Staff pour milk mix into an open chute that leads back to an ice cream machine's hopper. Between fillings the chute has to be covered against dust and crumbs.

Requirements:
- The chute is a straight-sided tray, 120 mm wide and 410 mm long outside, with its rim 45 mm above its underside.
- It slopes at 8°, with the high end towards the person who fills it.
- The cover must stay on the slope by itself, and one hand must be able to draw it off towards the high end.
- Nothing may be fastened to the tray, which goes into the sink with the cover.
- Food area; washed every night.
- 200 covers a year.

A cover that is washed with the tray should be light and have nowhere for milk to hide. It is one piece of 1 mm stainless 304, laser-cut and folded four times, at about 0.5 kg.

The top lies on the tray's rim. Skirts reach 12 mm below the rim on both long sides, with 1.5 mm of play each, so the cover slides freely but can't drift sideways.

At the high end a 20 mm lip folds down in front of the tray. Gravity pulls the cover down the slope, and the lip hooks on the tray's end and stops it. The same lip carries the grip by which the cover is drawn out. A plain lip would fail at that: it hangs only 0.5 mm in front of the tray's end, and no finger gets behind it. So the lip's lower edge has a fourth fold, 15 mm forward and away from the tray, as a ledge for thumb and fingers. The ledge's cut edge is brushed smooth for the hand, and its ends are open, so the fold rinses clean.

The low end has no lip, so the cover can be pulled straight along the tray; there it overhangs by 3 mm. The front lip is shorter than the cover's width and leaves the two corners open, so they need no weld and drain when rinsed.

CAD program (build123d, mm):

```python
"""Filler cover."""

import math
from functools import cache
from build123d import *

FILLER = (120, 410, 45)
FILLER_END = 30
DOWN = (0, 0, -1)
RIGHT = (1, 0, 0)
FRONT = (0, -1, 0)


def facing(y):
    """Sketch plane (x, z) at y; it extrudes toward -y, the tray's high end."""
    return Plane((0, y, 0), x_dir=RIGHT, z_dir=FRONT)


def blended(points, radii, closed):
    """Edges along the points, each corner rounded by its radius or by what its sides leave room for."""
    n, ends = len(points), []
    turn = [0 if not closed and k in (0, n - 1) else math.radians((points[k] - points[k - 1]).get_angle(points[(k + 1) % n] - points[k])) for k in range(n)]
    want = [r * math.tan(t / 2) for r, t in zip(radii, turn)]
    for k, p in enumerate(points):
        back, on = points[k - 1] - p, points[(k + 1) % n] - p
        if want[k] < 1e-6:
            ends.append((p, None, p))
            continue
        run = min(want[k], *(side.length * max(want[k] / (want[k] + other), 0) for side, other in ((back, want[k - 1]), (on, want[(k + 1) % n]))))
        crown = (back.normalized() + on.normalized()).normalized() * (run * math.tan(turn[k] / 4))
        ends.append((p + back.normalized() * run, p + crown, p + on.normalized() * run))
    edges = []
    for k, (start, crown, end) in enumerate(ends):
        if crown is not None:
            edges.append(Edge.make_three_point_arc(start, crown, end))
        if (closed or k < n - 1) and (ends[(k + 1) % n][0] - end).length > 1e-6:
            edges.append(Edge.make_line(end, ends[(k + 1) % n][0]))
    return edges


def outline(points, r=0):
    """A flat shape through (u, v) or (u, v, corner radius)."""
    if sum(a[0] * b[1] - a[1] * b[0] for a, b in zip(points, [*points[1:], points[0]])) < 0:
        points = points[::-1]
    return Face(Wire(blended([Vector(p[0], p[1]) for p in points], [p[2] if len(p) > 2 else r for p in points], True)))


def strip(points, t, r=None):
    """The section of a bent sheet: the points lie on one face, the metal to their left; a third number is a bend's inside radius."""
    line, near, far = [Vector(p[0], p[1]) for p in points], [], []
    ways = [(b - a).normalized() for a, b in zip(line, line[1:])]
    for k, p in enumerate(line):
        a, b = ways[max(k - 1, 0)], ways[min(k, len(ways) - 1)]
        q = p + Vector(-a.Y - b.Y, a.X + b.X) * (t / (1 + a.dot(b)))
        inner, left = points[k][2] if len(points[k]) > 2 else r or t, a.cross(b).Z > 0
        bent = 0 < k < len(ways)
        near.append((p.X, p.Y, bent * (inner + t * left)))
        far.append((q.X, q.Y, bent * (inner + t * (not left))))
    return outline(near + far[::-1])


def flange(a, b, out, way, reach, t):
    """A square bend and its leg on a plate's edge from a to b, which lies on the face outside the bend."""
    plane = Plane(a, x_dir=out, z_dir=Vector(out).cross(Vector(way)))
    extrude(plane * strip([(0, 0), (2 * t, 0), (2 * t, reach)], t), amount=(Vector(b) - Vector(a)).length, dir=Vector(b) - Vector(a))


def pad(plane, shapes, height):
    """Extrudes the shapes from the plane, along its normal."""
    extrude([plane * s for s in (shapes if isinstance(shapes, list) else [shapes])], amount=height, dir=plane.z_dir)


@cache
def make_filler_cover():
    """Hooks over the tray's high end. Drawn level, without the slope: z = 0 is the tray's underside, its low end is at y = 30 and its high end at y = -380."""
    with BuildPart() as cover:
        w, length, h = FILLER
        x, y0 = w / 2 + 2.5, FILLER_END - length + 0.5
        pad(facing(FILLER_END + 3), strip([(x, h - 12), (x, h + 1), (-x, h + 1), (-x, h - 12)], 1), FILLER_END + 3 - y0)
        flange((4 - x, y0, h + 1), (x - 4, y0, h + 1), FRONT, DOWN, 18, 1)
        flange((4 - x, y0 - 1, h - 17), (x - 4, y0 - 1, h - 17), DOWN, FRONT, 16, 1)  # the grip: a ledge 15 in front of the lip, which it makes 20 high
    return cover.part


result = make_filler_cover()
```
